- Right wing of an 850 g hand-thrown camera airplane. It carries half the weight and must still fly at 10 m/s.
- Datum: airplane's centre plane, leading edge at the root, level of the wing seat. x out, y aft, z up, in mm.
- Pod flank at x 18; tip at x 550.
- Spar tube 8 x 8, x 18 to 345, centred on y 45, z 4.
- Fixing tab 2 thick, x 1.5 (inside the pod) to 62, y 16 to 36, underside at z 0.
- Servo case x 199.5 to 217, y 56 to 79, z 0.1 to 11.9, with lugs 4.5 longer at each end. Its 13 mm arm turns beyond x 217 about y 62, z 6, and hangs down.
- Servo lead, 1.3 thick, runs to the root.
- Aileron opening x 132 to 358; hinge line at y 122, z 8.8; trailing edge at y 152. Throw ±20°.
- Load: 19 N upward at x 255.
- Lands on grass, often tip first.
- 3,000 a year.

Half the weight is 4.2 N. With a 152 mm chord out to x 368 and a slight taper beyond, the panel has 7.7 dm². At a lift coefficient of 1.2 it stalls at 8.6 m/s.

I mould it solid in expanded polypropylene, which takes a tip landing and springs back. The section is flat underneath and 18 mm thick, so spar, tab, servo and lead all go in from below. One tool half forms all their pockets, each with 1.5° of draft toward the underside. The spar channel is open and needs no cover.

Of the foam above the pockets, the thinnest is over the servo's rear lug, at about 3.4 mm. The trailing edge stays 3 mm thick out to the tip, so that the beads fill it. A groove 3.5 mm deep behind the spar takes the lead. Beyond x 345 the foam carries its own lift, and a loading test has to confirm that.

The model, in CadQuery:

```python
"""Wing right. Here x runs to the left tip, y aft from the nose and z up from the belly:
this wing lies at negative x, and the brief's datum is at y 208, z 111."""

import math
import cadquery as cq

DRAFT = 1.5
PLY = 2.0
GLUE = 0.05  # bond line
WING_ROOT, WING_LE, WING_TE, WING_Z = 18, 208, 360, 111
WING_EDGE = 3  # trailing edges, the least that the beads fill
AIRFOIL = [(0.74, 10.6), (0.55, 15.5), (0.35, 18), (0.2, 17.2), (0.1, 14.3), (0.035, 10.2), (0.005, 6.7), (0, 4.8), (0.008, 2.6), (0.035, 0.8), (0.1, 0)]
WING = [  # leading edge x, y; trailing edge x, y; underside z; share of the root's thickness
    (WING_ROOT, WING_LE, WING_ROOT, WING_TE, WING_Z, 1),
    (368, WING_LE, 368, WING_TE, WING_Z, 1),
    (505, 218, 528, 353, 114, 0.85)]
WING_TIP = [WING[-1], (515, 220, 540, 352, 114.4, 0.78), (522, 224, 547, 350, 115.2, 0.6), (526, 231, 549.5, 346, 116.3, 0.36), (528, 239, 550, 341, 117.2, 0.16)]
AILERON_X, AILERON_Y, AILERON_END_GAP = (132, 358), 330, 1
SPAR = 8
SPAR_Y = 253
SPAR_END = 345
LEAD_GROOVE = 3.5
TAB_X = (1.5, 62)
TAB_Y = (224, 244)
HINGE_GAP = 0.6
SERVO_X = (-17, 6)
SERVO_W = 11.8
SERVO_H = 17.5
SERVO_LUG = 4.5
SERVO_LUG_Z = (-4.5, -3)
ARM_TOP = 8
AILERON_SERVO = (217, 270, 117)

WING_SLOPE = math.atan((AIRFOIL[0][1] - WING_EDGE) / ((1 - AIRFOIL[0][0]) * (WING_TE - WING_LE)))
AILERON_H = WING_EDGE + (WING_TE - AILERON_Y) * math.tan(WING_SLOPE)
AILERON_LENGTH = AILERON_X[1] - AILERON_X[0] - 2 * AILERON_END_GAP


def oblong(u0, u1, v0, v1, radius=0.0):
    sketch = cq.Sketch().polygon([(u0, v0), (u1, v0), (u1, v1), (u0, v1), (u0, v0)])
    return sketch.vertices().fillet(radius).reset() if radius else sketch


def drafted(u0, u1, v0, v1, true_at, wide_at=WING_Z - 1, plane="XY", radius=0.0, play=0.0, seat=False):
    """A prism along the plane's normal that has its true size at true_at and widens by the draft toward wide_at,
    but for the side at v0 if that is a seat."""
    u0, u1, v0, v1 = u0 - play, u1 + play, v0 - play, v1 + play
    grow = abs(wide_at - true_at) * math.tan(math.radians(DRAFT))
    true = oblong(u0, u1, v0, v1, radius)
    wide = oblong(u0 - grow, u1 + grow, v0 if seat else v0 - grow, v1 + grow, radius)
    return (
        cq.Workplane(plane)
        .placeSketch(true.moved(cq.Location((0, 0, true_at))), wide.moved(cq.Location((0, 0, wide_at))))
        .loft(ruled=True)
    )


def wing_rib(nose_x, nose_y, tail_x, tail_y, z, thick):
    def at(share, h):
        lift = share * (1 - thick) * WING_EDGE if h >= WING_EDGE else 0
        return cq.Vector(nose_x + (tail_x - nose_x) * share, nose_y + (tail_y - nose_y) * share, z + h * thick + lift)

    curve, top, heel = [at(*p) for p in AIRFOIL], at(1, WING_EDGE), at(1, 0)
    runs = [0.0]
    for a, b in zip(AIRFOIL, AIRFOIL[1:]):
        runs.append(runs[-1] + math.hypot((b[0] - a[0]) * (WING_TE - WING_LE), b[1] - a[1]))
    front = cq.Edge.makeSpline(
        curve,
        tangents=[(curve[0] - top).normalized(), (heel - curve[-1]).normalized()],
        parameters=runs,
        scale=False,
    )
    return cq.Wire.assembleEdges([
        cq.Edge.makeLine(top, curve[0]),
        front,
        cq.Edge.makeLine(curve[-1], heel),
        cq.Edge.makeLine(heel, top),
    ])


def wing_skin():
    panels = cq.Solid.makeLoft([wing_rib(*row) for row in WING], True)
    tip = cq.Solid.makeLoft([wing_rib(*row) for row in WING_TIP])
    return cq.Workplane(obj=panels).union(cq.Workplane(obj=tip))


def wing_pockets():
    """What the lower tool forms: spar channel, lead groove, servo pocket, seat of the tab and room for the aileron."""
    x, y, z = AILERON_SERVO
    top, back = z + SERVO_W / 2 + GLUE, SPAR_Y + SPAR / 2
    hinge = cq.Plane(
        origin=(sum(AILERON_X) / 2, AILERON_Y, WING_Z + AILERON_H),
        xDir=(1, 0, 0),
        normal=(0, math.sin(WING_SLOPE), math.cos(WING_SLOPE)),
    )
    half = AILERON_LENGTH / 2 + AILERON_END_GAP
    return (
        drafted(WING_ROOT - 1, SPAR_END, SPAR_Y - SPAR / 2, back, WING_Z + SPAR + GLUE, play=GLUE)
        .union(drafted(WING_ROOT - 2, x - 8, back - 1, back + LEAD_GROOVE, WING_Z + LEAD_GROOVE))
        .union(drafted(x - SERVO_H + 1, x + ARM_TOP + 3, back - 0.5, y - SERVO_X[1] + 0.5, top + 0.3))
        .union(drafted(x - SERVO_H, x, y - SERVO_X[1], y - SERVO_X[0], top, play=GLUE))
        .union(drafted(x + SERVO_LUG_Z[0], x + SERVO_LUG_Z[1], y, y - SERVO_X[0] + SERVO_LUG, top + 0.1, play=0.5))
        .union(drafted(x - 1, x + ARM_TOP + 2.5, y - 9, y + 11, top + 0.2, radius=1.5))
        .union(drafted(WING_ROOT - 1, TAB_X[1], *TAB_Y, WING_Z + PLY + GLUE, play=GLUE))
        .union(drafted(-half, half, -HINGE_GAP, 40, 1, -14, hinge, seat=True))
    )


def make_wing_left():
    return wing_skin().cut(wing_pockets())


result = make_wing_left().mirror("YZ")
```
